Two parallel beams join the end housings of a solar panel cleaner and carry what lies between. The housings' inner faces are 1684 mm apart, each of 2 mm sheet with a 9 mm hole on the beam's axis. From mid-length, a 6 kg electronics case hangs under both beams by M6 screws at 300 mm each way, and a 3.5 kg solar module is clamped on top at 585 mm each way; cable clips and sensor brackets need places to be set along the sides. In a gale a latch holds the front beam at its middle against 640 N of level wind load, spread over the cleaner's length. Outdoors, dusty; 400 beams a year.

Many things attach along this beam and some must be adjustable, which favours slot profile over a plain tube with drilled holes. It is 30 x 30 mm in 6063-T6, sawn to 1684 mm and anodised.

Wind decides the strength. With 640 N spread along the beam and held at the middle, the moment is 640 x 1.684 / 8 = 135 N m. The section's modulus is about 1.9 cm3, which gives 70 MPa even if one beam takes it all. That is well under the alloy's yield.

For sag, I put half of the 9.5 kg at mid-span and add the beam's own 1.5 kg. With a second moment of 2.9 cm4 it drops just under 3 mm.

Each end of the core is tapped M8, 20 mm deep, so one screw through the housing's hole draws the beam square against the sheet.

The part in CadQuery (millimetres):

```python
"""Beam. It runs along Z from one end at z = 0, so its mid-length is at z = 842."""

import cadquery as cq

PROFILE, SLOT, SLOT_LIP, SLOT_ROOM, SLOT_DEPTH, SLOT_FLOOR = 30, 8.2, 2.2, 16.5, 9.2, 8.8
CORE_D, CORE_THREAD, CORNER_HOLE_D, CORNER_HOLE_AT = 6.8, 20, 4.2, 11.6
HALF = PROFILE / 2
END_X = 842


def is_slot_mouth(edge):
    across, out = sorted((abs(edge.Center().x), abs(edge.Center().y)))
    return abs(across - SLOT / 2) < 0.01 and abs(out - HALF) < 0.01


def profile(length, *threads):
    """threads: where the core's tapped lengths begin."""
    bar = cq.Workplane("XY").rect(PROFILE, PROFILE).extrude(length).edges("|Z").fillet(2)

    cavity_end = HALF - SLOT_DEPTH + (SLOT_ROOM - SLOT_FLOOR) / 2
    flank = [(HALF, SLOT / 2), (HALF - SLOT_LIP, SLOT / 2), (HALF - SLOT_LIP, SLOT_ROOM / 2), (cavity_end, SLOT_ROOM / 2), (HALF - SLOT_DEPTH, SLOT_FLOOR / 2)]
    side = [(u, -v) for u, v in flank] + flank[::-1]
    slot = cq.Workplane("XY").polyline(side).close().extrude(length)
    for angle in (0, 90, 180, 270):
        bar = bar.cut(slot.rotate((0, 0, 0), (0, 0, 1), angle))
    bar = bar.edges("|Z").filter(is_slot_mouth).fillet(0.5)

    holes = (
        cq.Workplane("XY")
        .circle(CORE_D / 2)
        .rarray(2 * CORNER_HOLE_AT, 2 * CORNER_HOLE_AT, 2, 2)
        .circle(CORNER_HOLE_D / 2)
        .extrude(length)
    )
    bar = bar.cut(holes)
    for z in threads:
        bar = bar.cut(cq.Workplane("XY", origin=(0, 0, z)).circle(8 / 2).extrude(CORE_THREAD))
    return bar


result = profile(2 * END_X, 0, 2 * END_X - CORE_THREAD)
```
